Weld current of 350 A has to leave a turntable while it turns. This part sits under the table on the turning axis and hands the current to a fixed, sprung copper-graphite brush, 40 mm across, whose face lies 55 mm below a bare steel pad. The pad is 110 mm across and has four M8 threads on a 58 mm circle. The part turns with the table at up to 24° a second and rubs on the brush's face; the brush presses along the axis only. It works inside a slewing ring of 200 mm bore. Sixty a year are wanted.

Two joints matter: the still one to the pad and the rubbing one to the brush. Copper keeps the resistance low at both and does not rust under the brush.

The foot is a flange 92 mm across and 12 thick. Less its screw holes and its chamfer it gives about 6,250 mm² of contact on the steel, so 350 A is less than 0.06 A/mm². Four 9 mm holes take M8 screws, whose heads clear the shank by 2.5 mm.

The shank is 40 mm, the same as the brush. Each has a 1 mm chamfer, so they meet on a face about 38 mm across: 1,130 mm², at 0.31 A/mm². The shank's own 1,257 mm² carries 0.28 A/mm² and makes hardly any heat. The rubbing joint does: at a drop of about 0.2 V, usual for copper-graphite, 350 A gives 70 W. Even if all of it goes up the shank, the running face is only some 6 K warmer than the foot. The total length of 55 mm puts the running face where the brush expects it.

All of it is round, so it is turned from bar and then drilled. A 1 mm chamfer keeps the running edge from scraping the brush.

The part in CadQuery (millimetres):

```python
"""Return stud. z = 0 is the foot's face on the pad, and z points down, toward the brush."""

import cadquery as cq

CLEAR = {3: 3.4, 4: 4.5, 5: 5.5, 6: 6.6, 8: 9, 10: 11, 12: 13.5, 16: 17.5}
STUD_FLANGE = (92, 12)
STUD_L = 55
STUD_PCD = 58
CONTACT_D = 40

stud = (
    cq.Workplane("XY")
    .circle(STUD_FLANGE[0] / 2)
    .extrude(STUD_FLANGE[1])
    .edges("%CIRCLE")
    .chamfer(0.5)
    .faces(">Z")
    .workplane()
    .circle(CONTACT_D / 2)
    .extrude(STUD_L - STUD_FLANGE[1])
    .faces(">Z")
    .edges()
    .chamfer(1)
    .faces("<Z")
    .workplane()
    .polarArray(STUD_PCD / 2, 0, 360, 4)
    .hole(CLEAR[8], STUD_FLANGE[1])
)

result = stud
```
